Three of these tie a rotor's poles to its shaft: one at each end of the core and one in its middle. Each has 2 mm of length along the shaft.

From the axis: the shaft's seat is 19.04 js5, with a flat 8.98 mm out. Eight rods of 3.96 mm stand on a 21 mm radius, evenly spaced, the first in line with the flat. Magnets end 0.25 mm from the plate, between radii 11.3 and 26.3, and must be covered. The poles reach radius 28 and turn in a 57 mm bore.

The core passes 3 N m in peaks, at 3000 rpm and up to 120 °C, and must never slip or loosen. The plate touches poles of both signs, so it must not lead flux between them. It should also offer metal for balancing. Yearly need: 60,000.

A plate of plain steel would short the magnets, so the material is 304 stainless. It is stamped, and its bore broached to H7 for a shrink fit.

The 19 mm bore is 0.014 to 0.045 mm smaller than the seat. Over 100 K the stainless grows about 0.01 mm more than the shaft, so even the loosest pair stays tight. A flat 9 mm from the axis sets the angle and backs up the grip.

The outside is 54 mm: 0.5 mm beyond the magnets' corners, and 1 mm inside the tops of the poles' crowns, so it never comes near the bore. Its rim can be spot-drilled for balance.

The eight holes are 4 mm, which leaves the rods 0.04 of play. At peak torque each rod passes 3 / 0.021 / 8 = 18 N, little for a 2 mm plate.

The part in FreeCAD (millimetres):

```python
"""Rotor end plate. One at each end of the core, and one between its halves."""

from math import cos, radians, sin
import FreeCAD as App
import Part
from FreeCAD import Vector


def turn(point, angle):
    a = radians(angle)
    return (point[0] * cos(a) - point[1] * sin(a), point[0] * sin(a) + point[1] * cos(a), *point[2:])


def around(point, count, start=0):
    return [turn(point, start + k * 360 / count) for k in range(count)]


POLES = 8
ROD_HOLE = 4
ROD_R = 21
ROD_AT = around((ROD_R, 0), POLES)
END_PLATE_D, END_PLATE_T, CORE_BORE = 54, 2, 19
CORE_FLAT = 9


def flatted(d, flat, height):
    """A bore with a flat on its +x side."""
    bore = Part.makeCylinder(d / 2, height)
    return bore.cut(Part.makeBox(d - flat, 2 * d, height, Vector(flat, -d, 0)))


plate = Part.makeCylinder(END_PLATE_D / 2, END_PLATE_T)
holes = [flatted(CORE_BORE, CORE_FLAT, END_PLATE_T)]
for x, y in ROD_AT:
    holes.append(Part.makeCylinder(ROD_HOLE / 2, END_PLATE_T, Vector(x, y, 0)))

result = plate.cut(holes)
Part.show(result)
```
